- Joins the two levers of hand pliers for good and serves as their pivot.
- Datum: the plane on which the levers slide.
- Below it, lever A: 5.5 mm thick, hardened, 7.5 mm bore, with a 90° countersink 11 mm wide at the outer face. The pivot must be fast in this lever.
- Above it, lever B: 9.5 mm bore through a 3.5 mm web, then a seat 13.3 mm wide and 2 mm deep. The web has a 0.3 mm chamfer at the seat. This lever turns through 30°.
- Play wanted: 0.03 to 0.10 mm on the diameter, no more than 0.10 mm along the axis, with no adjustment at assembly.
- Nothing may stand proud of either outer face.
- Worst side load between the levers: 3,460 N. Hand-operated, with a film of oil.
- 50,000 a year.

Play without adjustment calls for a shoulder. It is 9.45 mm in diameter, for 0.05 mm of play, and 3.53 mm long, 0.03 mm more than the web. It seats on lever A, so setting the tail cannot clamp lever B.

The 7.5 mm tail is spread into the 11 mm countersink and ends flush. That stretches its rim by 47%, so I use soft C10C, cold headed from wire and left unhardened; the shoulder is ground.

The tail is the weakest section, at the sliding plane. Shear is 3,460 / 44.2 = 78 MPa. Lever B bears over 3.2 mm, so the arm is 1.6 mm and bending is 3,460 × 1.6 / 41.4 = 134 MPa. Combined, that is 190 MPa against a yield of about 280 MPa.

The flat head is 12.5 mm wide and 1.97 mm thick. It lies flush in its seat with 0.4 mm clearance all round, and its rim is rounded to 0.3 mm.

CAD program (CadQuery, mm):

```python
"""Rivet. As set: the shoulder seats on lever A, the tail fills its countersink."""

import cadquery as cq

HALF = 5.5  # half the thickness, as ground
BORE, TAIL = 9.5, 7.5
PLAY, END_PLAY = 0.05, 0.03
HEAD_D = 12.5
SEAT_DEPTH = 2
SINK_D = 11

under_head = HALF - SEAT_DEPTH + END_PLAY
result = (
    cq.Workplane("XZ")
    .polyline([
        (0, -HALF), (SINK_D / 2, -HALF), (TAIL / 2, (SINK_D - TAIL) / 2 - HALF), (TAIL / 2, 0), ((BORE - PLAY) / 2, 0),
        ((BORE - PLAY) / 2, under_head), (HEAD_D / 2, under_head), (HEAD_D / 2, HALF), (0, HALF),
    ])
    .close()
    .revolve(360, (0, 0, 0), (0, 1, 0))
    .faces(">Z").edges().fillet(0.3)
)
```
